- Holds a battery of 70 x 32 x 19 mm and 100 g above a circuit board.
- Datum: the board's centre and top face.
- The board is 124 x 42 mm, with 3.2 mm holes at (±41, ±15) over bosses that take 2.9 mm screws. The same screws should hold the board.
- Plugs stand at X ±52, reach in to ±43 between the holes and are 10 mm high; leads rise from them. Leave 15 mm free above the middle of the board.
- A foam pad under the product's cover presses on the battery's top, with the cover's inside at 40.2 mm and the pad squeezed to 3 mm.
- Worst load: a safety rope stops the 1.3 kg product with 700 N, so the battery pushes with 0.1 / 1.3 x 700 = 54 N, along the board's short side or down toward the board.
- Make 20,000 a year.

The cover and its foam fix the battery's underside at 18.2 mm. A tray with a 1.8 mm floor on four legs, 16.4 mm long, puts it there and leaves the board's parts free underneath.

The legs stand on the board at its own holes, so four screws hold both. Each leg is a tube, 9.4 mm outside at the tray, with a 1.8 mm foot. The screw and driver go down inside it. Sideways, each leg takes 54 / 4 = 13.5 N, and 13.5 x 16.4 / 56 mm³ = 4 MPa at its foot, which ABS carries easily.

Walls 7 mm high keep the battery from sliding, with about 0.3 mm of play a side; the foam holds it down. The tray and legs draw straight out of a plain two-part mould.

The part in CadQuery (millimetres):

```python
"""Battery cradle. Bridges the main board on four hollow legs, which share the board's screws.

X and Y start at the board's centre; the board's top face lies at Z = 23.6, not at 0.
"""

import math
import cadquery as cq

CORNERS = ((1, 1), (-1, 1), (-1, -1), (1, -1))
DRAFT = 0.6
CLEAR = 3.3
BOARD_T = 1.6
BOARD_Z = 22
BOARD_TOP = BOARD_Z + BOARD_T
MAIN_HOLES = [(sx * 41, sy * 15) for sx, sy in CORNERS]
BATTERY_W = 70
BATTERY_L = 32
CRADLE_Z = 40
CRADLE_T = 1.8


def level(z):
    return cq.Workplane("XY", origin=(0, 0, z))


def oblong(w, l, r):
    return cq.Sketch().rect(w, l).vertices().fillet(r)


def link(a, b, d):
    dx, dy = b[0] - a[0], b[1] - a[1]
    return (
        level(CRADLE_Z)
        .pushPoints([((a[0] + b[0]) / 2, (a[1] + b[1]) / 2)])
        .slot2D(math.hypot(dx, dy) + d, d, math.degrees(math.atan2(dy, dx)))
        .extrude(CRADLE_T)
    )


LEG_D, LEG_FOOT = 9.8, 1.8

floor = CRADLE_Z + CRADLE_T

cradle = level(CRADLE_Z).placeSketch(oblong(BATTERY_W + 4, BATTERY_L + 4, 2.5)).extrude(CRADLE_T)
for x, y in MAIN_HOLES:
    cradle = cradle.union(link((30 * math.copysign(1, x), y * 0.8), (x, y), LEG_D))

walls = (
    level(floor)
    .placeSketch(oblong(BATTERY_W + 3.6, BATTERY_L + 3.6, 2.3))
    .extrude(7, taper=DRAFT)
)
pocket = (
    level(floor + 7)
    .placeSketch(oblong(BATTERY_W + 0.6, BATTERY_L + 0.6, 0.8))
    .extrude(-7, taper=DRAFT)
)
legs = (
    level(CRADLE_Z)
    .pushPoints(MAIN_HOLES)
    .circle((LEG_D - 0.4) / 2)
    .extrude(BOARD_TOP - CRADLE_Z, taper=DRAFT)
)
bores = (
    level(floor)
    .pushPoints(MAIN_HOLES)
    .circle((LEG_D - 3.2) / 2)
    .extrude(BOARD_TOP + LEG_FOOT - floor, taper=DRAFT)
)
screws = level(BOARD_TOP).pushPoints(MAIN_HOLES).circle(CLEAR / 2).extrude(LEG_FOOT)

result = cradle.union(walls).cut(pocket).union(legs).cut(bores).cut(screws)
```
